The charging socket of an outdoor car charger pokes through the inner lid that protects the electronics. Rain reaches the gap round the socket, and this seal has to stop it there, to IP54.

Datum: the socket's axis on its flange, with the flat of the D-shaped well upward; mm.

- Flange: flat, x ±33.65, y −33.65 to 29.65, corners rounded by about 8.7.
- Well wall, rising from the flange: 56.8 across, flat at y 21.4, with a 0.8 fillet at its foot.
- Lid: a flat face 2 above the flange, with an opening 57.8 across, flat at y 21.9.
- Four bosses, 6.2 across, at (±25, ±21), hold that 2 mm gap. Screws pass through the lid into them, and their holes in the lid aren't sealed.

It is fitted by hand at a bench; we can't dispense sealant. Temperatures run from −30 to +50 °C. 40,000 a year.

With no sealant, the seal is a ring cut from closed-cell EPDM foam, which presses flat with little force and lets no water through its cells. It is 3 mm high in a 2 mm gap, a squeeze of one third, and the bosses keep the screws from adding to it.

The lid's four screw holes decide where the ring runs. I take it outside the bosses, so the holes lie on the wet side and need no seals of their own.

The strip is 4 mm wide, wider than it is high, so it doesn't tip over as the lid comes down. It covers x from 29.5 to 33.5 mm on each side, y from −33.5 to −29.5 mm below and 25.5 to 29.5 mm above. That keeps it on the flange and 0.3 mm clear of the fillet round the well.

The inner corners have a radius of 4.5 mm. The upper two are centred on their bosses, which leaves 1.4 mm for the foam to bulge. An adhesive back holds the ring on the flange during assembly.

The model, in build123d:

```python
"""Socket gasket."""

from build123d import *

GROOVE_W = 4
GASKET_H = 3
FLANGE, FLANGE_R = [(-31.5, -31.5), (31.5, -31.5), (31.5, 27.5), (-31.5, 27.5)], 6.5  # the socket gasket's centre line


def outline(points, r=0):
    face = Face(Wire.make_polygon(points))
    return face.fillet_2d(r, face.vertices()) if r else face


def grown(face, by):
    return Face(face.outer_wire().offset_2d(by))


def band(face, width, shift=0):
    """A ring along the edge of a face."""
    return (grown(face, shift + width / 2) - grown(face, shift - width / 2)).face()


SOCKET_LINE = outline(FLANGE, FLANGE_R)
line = SOCKET_LINE

with BuildPart() as gasket:
    extrude(band(line, GROOVE_W), GASKET_H, dir=(0, 0, 1))

result = gasket.part
```
